- Holds 2 L of silver nitrate or iodine solution and carries a laboratory burette upright on the bench. Nothing may react with the solution or soak it up. Light must stay out, yet the level must show, with marks every 200 mL from 400 to 1,800.
- Datum: the plane where the neck's seat is 29.2 mm across.
- The seat takes a ground 29/32 cone (ISO 383), narrowing to 26.0 mm at 32 mm down.
- Through it hang a 22 mm guard tube, to 237 mm down, and a 7 mm dip tube, to 248 mm.
- A refill draws 130 mL and must work with 250 mL left.
- The outlet is 143 mm down, 113 mm off axis, over a vessel 105 mm high and 70 mm wide.
- The tap's handle sweeps to 60 mm from the axis, 47 mm down.
- Two optional springs pull up toward opposite hooks on the burette, 27 to 39 mm above datum.
- Air pressure inside: 15 kPa.
- Mass: 1.0 kg at most.
- 2,000 a year.

Amber glass neither reacts with the solution nor takes it up, and it shades the solution while showing the level. The bottle is blown in a mould, its two solid hooks are fused on in the flame and it is annealed, then its socket is ground.

- **Body:** 135 mm across, it clears the vessel by 113 − 35 − 67.5 = about 10 mm. 2 L stands 154 mm deep.
- **Floor:** it lies 6 mm under the dip tube. About 63 mL stays behind, so a refill needs about 195 mL.
- **Walls:** with 3 mm sides the bottle weighs 371 cm³ × 2.23 g/cm³ = 0.83 kg. Sides of 5 mm would add about 0.3 kg and break the limit. The 4 mm floor sees 1.24 × 0.015 × (64.5 / 4)² = 4.8 MPa.
- **Base:** pushed up 1 mm, it stands on a ring 99 mm across.
- **Shoulder:** its slope leaves room beside the tap's handle for fingers.
- **Neck:** at least 7.7 mm of glass backs the socket against the cone's wedging.
- **Hooks:** two slope down and outward, so springs pulling up stay on.
- **Scale:** enamel lines lie in beds up to 0.2 mm deep.

The model, in build123d:

```python
"""Bottle. It stands on z = 0; the brief's datum is at z = SEAT_Z, 259 mm up."""

from math import cos, pi, radians, sin
from build123d import *

def step(start, length, angle):
    """The point that lies length from start, at an angle above the horizontal."""
    return start[0] + length * cos(radians(angle)), start[1] + length * sin(radians(angle))


def toward(start, angle):
    """A place at (x, z) whose z axis points at an angle above +x."""
    return Pos(start[0], 0, start[1]) * Rot(0, 90 - angle, 0)


FRONT = -90  # the side that carries the scales
TAPER = 1 / 20  # 1:10 on the diameter
CONE_R, CONE_L = 14.6, 32
CONE_END_R = CONE_R - CONE_L * TAPER
HOOK = [(0, 0), (2.4, 0, 1.5), (1.4, 13, 1.2), (0, 13)]
HOOK_RISE, HOOK_TURNS = 63, (-35, 145)
BOTTLE_R, BOTTLE_H, NECK_R, LIP_R, SHOULDER_Z, HEEL, SHOULDER = 67.5, 260, 22, 25.5, 168, 18, 32
BOTTLE_WALL, BOTTLE_FLOOR, PUSH_UP = 3, 5, 1  # it stands on a ring, and its shoulder thickens toward the neck
ROOM_R, SEAT_Z = BOTTLE_R - BOTTLE_WALL, BOTTLE_H - 1
SOCKET = [(CONE_END_R, SEAT_Z - CONE_L), (CONE_R, SEAT_Z)]
BOTTLE = [(0, PUSH_UP), (36, PUSH_UP, 20), (44, 0, 20), (BOTTLE_R, 0, HEEL), (BOTTLE_R, SHOULDER_Z, SHOULDER), (NECK_R, 225, 6), (NECK_R, 252, 1),
          (LIP_R, 253, 3), (LIP_R, BOTTLE_H, 3.5), (0, BOTTLE_H)]
BOTTLE_ROOM = [(0, BOTTLE_FLOOR), (ROOM_R, BOTTLE_FLOOR, HEEL - BOTTLE_WALL), (ROOM_R, SHOULDER_Z - 1, SHOULDER - BOTTLE_WALL), (20, 219.5, 6),
               (CONE_END_R + 1, SEAT_Z - CONE_L - 2), *SOCKET, (CONE_R + 2, BOTTLE_H + 1)]
BOTTLE_HOOKS = [(Rot(0, 0, turn) * toward((NECK_R - 1, 248), -HOOK_RISE), HOOK, None) for turn in HOOK_TURNS]
HEEL_ML = 18  # what the round heel displaces
BOTTLE_LEVELS = [BOTTLE_FLOOR + (ml + HEEL_ML) * 1000 / (pi * ROOM_R**2) for ml in range(400, 1801, 200)]
BOTTLE_MARK_DEPTH, BOTTLE_MARK_ROOT, BOTTLE_MARK_ARC, SPINE_W, SPINE_DEPTH = 0.2, 0.5, 18, 0.8, 0.1  # shallow beds for the enamel
SPINE_X, SPINE_Y = step((0, 0), BOTTLE_R - SPINE_DEPTH, FRONT - BOTTLE_MARK_ARC / 2)


def turned(rows):
    """An outline, closed to the axis and revolved about z."""
    rows = [(0, rows[0][1])] * (rows[0][0] > 0) + rows + [(0, rows[-1][1])] * (rows[-1][0] > 0)
    with BuildPart(mode=Mode.PRIVATE) as body:
        with BuildSketch(Plane.XZ) as half:
            Polygon(*(row[:2] for row in rows), align=None)
            for r, z, radius in (row for row in rows if len(row) == 3):
                fillet(half.vertices().sort_by_distance((r, z))[0], radius)
        revolve(axis=Axis.Z)
    return body.part


def hollow(outer, room, arms=()):
    """A hollow round body with its side tubes and hooks."""
    with BuildPart(mode=Mode.PRIVATE) as body:
        add([turned(outer), *(place * turned(outline) for place, outline, _ in arms)])
        add([turned(room), *(place * turned(bore) for place, _, bore in arms if bore)], mode=Mode.SUBTRACT)
    return body.part


def mark(r, z, depth, root, arc):
    """The shallow, round bed of a graduation line, over an arc of a round wall's front."""
    section = Face(Wire.make_circle(root, Plane((r - depth + root, 0, z), z_dir=(0, 1, 0))))
    return Rot(0, 0, FRONT - arc / 2) * Solid.revolve(section, arc, Axis.Z)


with BuildPart() as bottle:
    add(hollow(BOTTLE, BOTTLE_ROOM, BOTTLE_HOOKS))
    add([mark(BOTTLE_R, z, BOTTLE_MARK_DEPTH, BOTTLE_MARK_ROOT, BOTTLE_MARK_ARC) for z in BOTTLE_LEVELS], mode=Mode.SUBTRACT)
    with Locations((SPINE_X, SPINE_Y, BOTTLE_LEVELS[0])):  # upright line of the scale
        Box(SPINE_W, 1, BOTTLE_LEVELS[-1] - BOTTLE_LEVELS[0], align=(Align.CENTER, Align.MAX, Align.MIN), mode=Mode.SUBTRACT)

result = bottle.part
```
